Six of these hold the lid of a small quadcopter above its deck, so 600 are needed a year.

- The lid's underside lies 37 mm above the deck. All six must match, or the lid twists.
- An M3 nylon screw enters each end on the axis: 7 mm deep from below and 6.4 mm deep from above.
- The fitter must be able to keep the post from turning while driving either screw.
- In a crash the lid pushes sideways with 4.9 N at the post's upper end. Both ends are clamped square.
- Rubber bands are stretched round the front two, so no edge may be sharp enough to cut them.
- The plates' edges lie 4 mm from the post's axis, and the post must stay inside them.
- It should be light, and must survive repeated knocks.

A part this slender, with a thread in each end, suits bar stock. I saw 5.5 mm acetal hexagon bar, then face, drill and tap it in the lathe. Facing sets the 37 mm length. Acetal is tough and takes a clean thread. A printed post standing upright would have its layers across the bending.

The flats take a spanner, and their 120° corners are blunt enough for the bands. The corners reach 3.2 mm from the axis, inside the 4 mm allowed.

Clamped at both ends, the post sees 4.9 x 18.5 = 91 N mm. Across the tapped section that is 91 / 16 = 5.7 MPa, about a tenth of acetal's strength. The wall between thread and flat is 1.25 mm.

Each thread is 9 mm deep, so the longer screw clamps before it bottoms. The drill goes to 11 mm to give the tap room, and the middle stays solid. A 0.4 mm chamfer breaks the corners at each end.

The model, in CadQuery:

```python
"""Post."""

import math
import cadquery as cq

POST_AF = 5.5
POST_H = 37
POST_CHAMFER, POST_TAP, POST_DRILL = 0.4, 9, 11
M3_TAP_DRILL = 2.5


def lathe(points):
    """A closed half section (radius, height) revolved about z."""
    return cq.Workplane("XZ").polyline(points).close().revolve(360, (0, 0), (0, 1))


def drill_point(d):
    return d / 2 / math.tan(math.radians(59))


corner = POST_AF / math.sqrt(3)
land, run = corner - POST_CHAMFER, POST_CHAMFER + 0.5
hole = [(0, 0), (1.5, 0), (1.5, POST_TAP), (M3_TAP_DRILL / 2, POST_TAP), (M3_TAP_DRILL / 2, POST_DRILL), (0, POST_DRILL + drill_point(M3_TAP_DRILL))]

post = (
    cq.Workplane("XY")
    .polygon(6, 2 * corner)
    .extrude(POST_H)
    .intersect(lathe([(0, 0), (land, 0), (land + run, run), (land + run, POST_H - run), (land, POST_H), (0, POST_H)]))
    .cut(lathe(hole))
    .cut(lathe([(r, POST_H - z) for r, z in hole]))
)

result = post
```
